- Seals a servo's lead where it leaves the plastic cap, and takes a pull on it.
- Datum: the lead's axis in the outer end face; x inward, z up.
- Lead: three joined cores side by side, each 1.2 mm across, at 1.2 mm pitch.
- Cap: a notch 5.6 mm wide, open at the top, floor at z -1.2. The wall ends at x 1.75; behind it a pocket 7.8 mm wide reaches x 5.1 and z 1.4.
- The metal case closes the notch at z 3.3. Its spigot hangs to z 1.6, from x 1.35 inward.
- A 0.8 mm O-ring crosses the notch at x 0.75 to 1.35, in a groove 1 mm deep below the case.
- Nothing may project from the end face.
- Dust, splashes, some grease; 50,000 a year.

The notch, the lead and the O-ring must all seal at one place, so the piece is soft and fills the gap. NBR stands grease and is moulded, with a pin for the lead's passage.

The body is 6.0 mm wide in the 5.6 mm notch and stands 0.2 mm above the joint, so the cap and case squeeze it onto the lead. The passage follows the three cores, with 1.05 mm holes for 1.2 mm cores.

The top goes down in steps, as the wall beside it does. It is full height up to x 0.75, then 1 mm below the joint so that the O-ring has a seat across the notch, then low enough to pass under the spigot.

Behind the wall it widens to a flange 7.4 mm wide and 1.65 mm thick. A pull on the lead draws this against the wall. The outer face is flush with the end.

The part in CadQuery (millimetres):

```python
"""Lead grommet. Drawn free; the notch and the case squeeze it onto the lead. Its origin lies on the lead's axis, in the body's end face."""

import cadquery as cq

body_l = 40
cap_h = 5.8
output_x = -10
spigot_half = 8.65
spigot_play = 0.06
gland_w = 0.6
gland_h = 1
cap_floor = 1.3
cap_room_half = 8.25
lead_z = 2.5
lead_d = 1.2
lead_web = 0.6
lead_grip = 0.15
notch_w, grommet_l, grommet_h, grommet_lip, grommet_squeeze = 5.6, 3.4, 2.4, 0.9, 0.2


def lead_way():
    """The three joined cores, less the grommet's grip."""
    cores = cq.Workplane("YZ").rarray(lead_d, 1, 3, 1).circle((lead_d - lead_grip) / 2).extrude(grommet_l)
    web = cq.Workplane("YZ").rect(2 * lead_d, lead_web).extrude(grommet_l)
    return cores.union(web)


foot, width = cq.Workplane("XY", origin=(0, 0, cap_floor - lead_z)), notch_w + 2 * grommet_squeeze
wall = body_l / 2 + output_x - cap_room_half

# The flange takes a pull on the lead
grommet = foot.center(wall, 0).box(
    grommet_l - wall, notch_w + 2 * grommet_lip, grommet_h, centered=(False, True, False)
)
# It fills the notch, and rises in two steps as the cap's wall does, so that the gasket has a seat all round
for half, height in (
    (spigot_half + gland_w, cap_h - cap_floor + grommet_squeeze),
    (spigot_half + spigot_play, cap_h - cap_floor - gland_h),
    (cap_room_half, grommet_h),
):
    step = cq.Workplane("XY", origin=(0, 0, cap_floor - lead_z)).box(
        body_l / 2 + output_x - half, width, height, centered=(False, True, False)
    )
    grommet = grommet.union(step)

result = grommet.cut(lead_way())
```
